A bicycle's rim brake has two arms on separate pivots. One part must tie the pivots together and anchor the return spring. Origin at the centre bolt, x right and y up, seen from the arms' side.

- Centre bolt: M6 at (0, 0), through to the frame. Behind the part it passes a spacer 16 mm in diameter.
- Side pivot: an M6 screw from the front at (22, -17). It has no nut behind.
- Each pivot has a sleeve, 11 mm in diameter, standing on the front face.
- Spring: a leg of 3 mm wire enters from behind at (12, 9.5).
- Tyre below: 25 mm wide and round, its crown at y = -19 at the closest.
- Load: 720 N on the side pivot, in the plane of the arms, 10 mm in front of the face.
- Wet and salty roads.
- Two brakes per bicycle, 40,000 parts a year.

Everything the part holds lies in one plane, so a flat plate does the job. I blank it from S355 steel, drill and tap it, tumble the edges and zinc-plate it.

The side screw has no nut, so its thread must be in the plate. A thickness of 6 mm gives it one diameter of thread. Strength then follows: 720 N acts 10 mm in front of the face, so 13 mm from the middle of the thickness, and bends the plate with 9.36 Nm. Between the pivots it is 29 mm wide, so the stress is 9,360 / 174 = 54 MPa. The centre hole is M6 too.

The outline is a five-sided shape with 8 and 5 mm corners, drawn round the two sleeves and the spring's hole. Its lower edge slopes from the centre bolt down to the side pivot, past the tyre's shoulder. The gap there is only about 2 mm at the tyre's closest position, which is the tight spot of this part.

The spring's leg gets a 3.2 mm hole.

CAD program (FreeCAD, mm):

```python
"""Caliper bridge."""

import FreeCAD as App
import Part
from FreeCAD import Vector

SIDE_PIVOT = (22, -17)
CALIPER_PLATE, BRAKE_SPACER = 6, (16, 8)
SPRING_WIRE = 3
SPRING_Y = (BRAKE_SPACER[0] + SPRING_WIRE) / 2
SPRING_ENDS = ((12, SPRING_Y, -1), (-21, SPRING_Y, 8))


def caliper_bridge_outline():
    return [(-10, 11), (-10, -7), (21, -28.5), (33, -19), (17, 18)]


def upright_edges(shape):
    """Edges along Z, the one with the largest Y last."""
    edges = [e for e in shape.Edges if abs(e.tangentAt(e.FirstParameter).z) > 0.99]
    return sorted(edges, key=lambda e: e.CenterOfMass.y)


points = [Vector(x, y, 0) for x, y in caliper_bridge_outline()]
outline = Part.makePolygon(points + points[:1])
body = Part.Face(outline).extrude(Vector(0, 0, CALIPER_PLATE))
body = body.makeFillet(8, upright_edges(body)[:-1])
body = body.makeFillet(5, upright_edges(body)[-1:])

for at, d in (((0, 0), 6), (SIDE_PIVOT, 6), (SPRING_ENDS[0][:2], SPRING_WIRE + 0.2)):
    body = body.cut(Part.makeCylinder(d / 2, CALIPER_PLATE + 2, Vector(*at, -1)))

result = body
Part.show(result)
```
